We need the floor of a quadcopter's body. The datum is the aircraft's centre, with x to the left and y toward the tail.

- Four arms, 14 mm wide and at 39.9° to x, lie on top. Their M3 screws are at (±29.1, ±24.4) and (±11.2, ±27).
- M3 posts stand at (±12.5, −56) and (±10.5, 60).
- The battery plug's M3 screws pass at (±15, 87), where unplugging pulls up with 50 N.
- Two upright nose plates, 2.5 mm thick and 19 mm apart inside, each have two slots 6.2 mm long and 3.2 mm high, centred at y −82 and −69.
- A 2 mm hexagon key must reach screws above the floor at (±15.25, ±15.25).
- A video transmitter, 30 x 20 mm, lies at y 44.5 and needs air from below.

Users strap 3 kg under the centre. Every gram counts. Dry, dusty sites; 2,000 a year.

The nose plates' slots set the thickness: 3 mm sheet enters 3.2 mm with 0.2 mm of play. Four tabs, 6 mm long, have the same play endwise. A 3.2 mm relief on either side of each tab's root lets a 3 mm cutter leave a square seat.

I rout the plate from 6061-T6. The 50 N at the plug has the longest lever. If the floor alone carried it to the arms, the two 5 mm rails beside the transmitter's window would see 50 × 48 / 15 = 160 MPa. Yield is near 275 MPa, so a stronger grade is not needed.

Windows along the whole body save mass; one lies under the transmitter. The plate widens to about 78 mm over the arm screws to support the roots.

Holes of 4.2 mm pass the key. The M3 holes are 3.1 mm, with 0.3 mm lead-ins below, where the screws enter.

The model, in build123d:

```python
"""Bottom plate."""

from math import atan2, cos, degrees, radians, sin, sqrt
from build123d import *

MOTOR_X, MOTOR_Y = 113.5, 95
ARM_ANGLE = degrees(atan2(MOTOR_Y, MOTOR_X))
ROTORS = {  # side, end, sense seen from above, angle of one blade
    "front left": (1, -1, -1, 175),
    "front right": (-1, -1, 1, 0),
    "rear right": (-1, 1, -1, 0),
    "rear left": (1, 1, 1, 180),
}
CORNERS = [(side, end) for side, end, _, _ in ROTORS.values()]
SIDES = (1, -1)
PLATE_T = 3
CHEEK_T = 2.5
M3_CLOSE = 3.1
LEAD_IN = 0.3
TAB_RELIEF_D = 3.2
FRONT_POST, REAR_POST = (12.5, -56), (10.5, 60)
MID_POST = (11.2, 27)
ARM_SCREW_AT = 38  # from the centre, along the arm
STACK_PITCH = 30.5  # the standard flight stack pattern


def mirrored(x, y):
    return [(side * x, y) for side in SIDES]


def fourfold(x, y):
    return [(side * x, end * y) for side, end in CORNERS]


def from_arm(along, across=0):
    """A point of the rear left arm, given from the aircraft's centre along and across it, as x and y."""
    turn = radians(ARM_ANGLE)
    return along * cos(turn) - across * sin(turn), along * sin(turn) + across * cos(turn)


FRONT_POSTS, REAR_POSTS, MID_POSTS = mirrored(*FRONT_POST), mirrored(*REAR_POST), fourfold(*MID_POST)
ARM_SCREWS = fourfold(*from_arm(ARM_SCREW_AT))
STACK_SCREWS = fourfold(STACK_PITCH / 2, STACK_PITCH / 2)
ROOT_WINDOW_AT, ROOT_WINDOW_D = (20.3, 25), 8  # lightens the plate under each arm's root, between the screws
CAGE_W = 19  # the micro camera's standard width
TABS_Y = (-82, -69)
TAB_L = 6
BOTTOM_NOSE, BOTTOM_SHOULDER, BOTTOM_TAIL = -89, -60, 91.5
BOTTOM_LOBE = [(16, 33, 4), (33, 36.5, 7), (41, 26, 6), (21, 9, 8)]
BOTTOM_REAR = [(16, 79, 6), (19, 83, 4), (19, BOTTOM_TAIL, 4)]
NOSE_VENT = ((5, -53), (3, -62), 3.5)
CENTRE_WINDOWS = [(21, 40, 6), (28, 19, 4)]  # two rectangles that make a cross
BAY_WINDOWS = [(-40, (22, 15, 4)), (44, (22, 18, 4)), (75.5, (21, 22, 4))]  # place and size; the middle one airs the video transmitter
KEY_HOLE_D = 4.2  # lets a hexagon key reach the stack screws
XT90_SCREW_X = 15
XT90_Y = 27
PLUG_HOLES = mirrored(XT90_SCREW_X, REAR_POST[1] + XT90_Y)
DOWN = Rot(180, 0, 0)


def outline(corners):
    """A polygon whose corners (x, y, radius) are rounded."""
    with BuildSketch() as sketch:
        Polygon(*[corner[:2] for corner in corners], align=None)
        for x, y, radius in corners:
            if radius:
                fillet(sketch.vertices().sort_by_distance((x, y, 0))[0], radius)
    face = sketch.face()
    return face if face.normal_at().Z > 0 else -face


def other_side(corners):
    return [(-x, y, radius) for x, y, radius in reversed(corners)]


def symmetric(half):
    return outline(half + other_side(half))


def centre_windows():
    """The cross at the plate's centre and the four round windows under the arms' roots."""
    with BuildSketch() as windows:
        for size in CENTRE_WINDOWS:
            RectangleRounded(*size)
        with Locations(fourfold(*ROOT_WINDOW_AT)):
            Circle(ROOT_WINDOW_D / 2)
        fillet([windows.vertices().sort_by_distance((x, y, 0))[0] for x, y in fourfold(CENTRE_WINDOWS[0][0] / 2, CENTRE_WINDOWS[1][1] / 2)], 1.5)
    return windows.faces()


inner, outer = CAGE_W / 2, CAGE_W / 2 + CHEEK_T
tabs = [corner for y in TABS_Y for corner in ((inner, y - TAB_L / 2, 0), (outer, y - TAB_L / 2, 0.5), (outer, y + TAB_L / 2, 0.5), (inner, y + TAB_L / 2, 0))]
edge = symmetric([(inner, BOTTOM_NOSE, 1), *tabs, (inner, BOTTOM_SHOULDER, 1.6), (BOTTOM_LOBE[0][0], BOTTOM_SHOULDER, 3.5), *[(x, -y, r) for x, y, r in BOTTOM_LOBE], *BOTTOM_LOBE[::-1], *BOTTOM_REAR])
reach = TAB_RELIEF_D / 2 / sqrt(2) - 0.05
(x0, y0), (x1, y1), vent_w = NOSE_VENT
windows = centre_windows()
with BuildPart() as plate:
    with BuildSketch():
        add(edge)
        with Locations([place for y in TABS_Y for way in SIDES for place in mirrored(inner + reach, y + way * (TAB_L / 2 + reach))]):
            Circle(TAB_RELIEF_D / 2, mode=Mode.SUBTRACT)
        for side in SIDES:
            SlotCenterPoint((side * (x0 + x1) / 2, (y0 + y1) / 2), (side * x1, y1), vent_w, mode=Mode.SUBTRACT)
        add(windows, mode=Mode.SUBTRACT)
        for y, size in BAY_WINDOWS:
            with Locations((0, y)):
                RectangleRounded(*size, mode=Mode.SUBTRACT)
    extrude(amount=PLATE_T)
    with Locations([Pos(x, y) * DOWN for x, y in FRONT_POSTS + MID_POSTS + REAR_POSTS + ARM_SCREWS + PLUG_HOLES]):
        CounterSinkHole(M3_CLOSE / 2, M3_CLOSE / 2 + LEAD_IN, counter_sink_angle=90)
    with Locations(STACK_SCREWS):
        Hole(KEY_HOLE_D / 2)

result = plate.part
```
